A 12 kW converter on a drone is cooled by air drawn through a central duct, and four sinks in its quarters form that duct. From the duct's middle a sink may reach 92 mm sideways and 30 mm up or down; lengthwise there are 205 mm between front panel and fans. A plastic duct round the fans, 175.6 x 54.6 mm inside, begins 176 mm behind the front panel and takes in the sinks' ends. On its outer face the sink carries a power module of 61 x 117 mm, centred 43.5 mm from the middle and 90 mm behind the front panel, with M3 screws at ±25.4 and ±53.3 mm from the module's centre. The module gives off up to 158 W, in air of 50 °C. Rain drawn in with the air must not reach the live parts outside the duct. The sink also needs an earth point and M3 fixings at both ends. This version: 200 a year.

The section is the same over the whole length, so the sink is sawn from its own extrusion in 6063; milling gaps 3.9 mm wide and over 22 mm deep would be slow. Each piece is 180 mm long. It ends 25 mm short of the fans, but reaches 4 mm into their duct, where the 0.3 mm of play is sealed like the other seams.

The 4 mm base lies outward, at 23 to 27 mm from the duct's middle, and takes the module flat on thermal paste. Seventeen fins, 1.1 mm thick at 5 mm pitch, point inward. Another fin closes the side at 87.5 mm. With sealant in the seams, bases and side fins are themselves the duct's walls, so no separate duct is needed along the sinks.

The fins offer 17 x 2 x 22.5 x 180 mm = 0.14 m². For 158 W at 40 K above the air they need about 29 W/m²K, a moderate value for fan cooling; the flow must be tested.

Two thickened ribs at 18 and 84 mm hold the end threads, 10 mm deep. A further M3 hole at 84 mm takes the earth lug. This hole and the module's four open into the duct, so their screws go in with thread locker, which also seals the threads against the rain.

The part in build123d (millimetres):

```python
"""Heat sink."""

from build123d import *

SINK_L, SINK_FROM, SINK_TO, SINK_H, SINK_BASE, FIN_T, FIN_PITCH = 180, 0.1, 87.5, 27, 4, 1.1, 5
SINK_PORTS, SINK_PORT_Z, SINK_TAP = (18, 84), 24, 10
BRICK_X = 43.5
BRICK_HOLES = [(x, y) for x in (-25.4, 25.4) for y in (-53.3, 53.3)]
UPPER_BRICK_Y = -23
CHANGEOVER_SCREWS = [*[(BRICK_X + x, -UPPER_BRICK_Y + y) for x, y in BRICK_HOLES if y > 0], (BRICK_X + BRICK_HOLES[0][0], 43)]  # of a second module, which only the upper heat sinks carry


def rod(start, end, d):
    start, end = Vector(start), Vector(end)
    return Solid.make_cylinder(d / 2, (end - start).length, Plane(start, z_dir=end - start))


def sink_section():
    """One of the four heat sinks, as (x, z) from the middle of the air duct. With sealant in their seams, their bases and outer fins are its walls."""
    root = SINK_H - SINK_BASE
    with BuildSketch() as section:
        with Locations((SINK_FROM, root)):
            Rectangle(SINK_TO - SINK_FROM, SINK_BASE, align=Align.MIN)
        with Locations(*[(x, root) for x in SINK_PORTS]):
            Rectangle(7, 4)
        with Locations(*[(1.5 + FIN_PITCH * k, 0.5) for k in range(17)]):
            Rectangle(FIN_T, root, align=(Align.CENTER, Align.MIN))
        with Locations((SINK_TO, SINK_FROM)):
            Rectangle(FIN_T, root, align=(Align.MAX, Align.MIN))
    return section.sketch


def sink_holes(upper):
    """M3, for the end fixings, the earth lug and the power module, here called the brick. This version is a lower sink, drawn with its base up and turned over when fitted.
    An upper sink carries a second module too, and is drilled alike from both ends; its spare holes lie under the brick."""
    ends = [((x, s * SINK_L / 2, SINK_PORT_Z), (x, s * (SINK_L / 2 - SINK_TAP), SINK_PORT_Z)) for x in SINK_PORTS for s in (1, -1)]
    seats = [(BRICK_X + x, y + UPPER_BRICK_Y * upper) for x, y in BRICK_HOLES]
    if upper:
        seats = sorted({(x, s * y) for x, y in seats + CHANGEOVER_SCREWS for s in (1, -1)})
    return ends + [((*at, SINK_H), (*at, SINK_H - SINK_BASE - 2)) for at in [*seats, (SINK_PORTS[1], 0)]]


upper = False

with BuildPart() as sink:
    extrude(Plane.XZ * sink_section(), SINK_L / 2, both=True)
    add([rod(start, end, 3) for start, end in sink_holes(upper)], mode=Mode.SUBTRACT)

result = sink.part
```
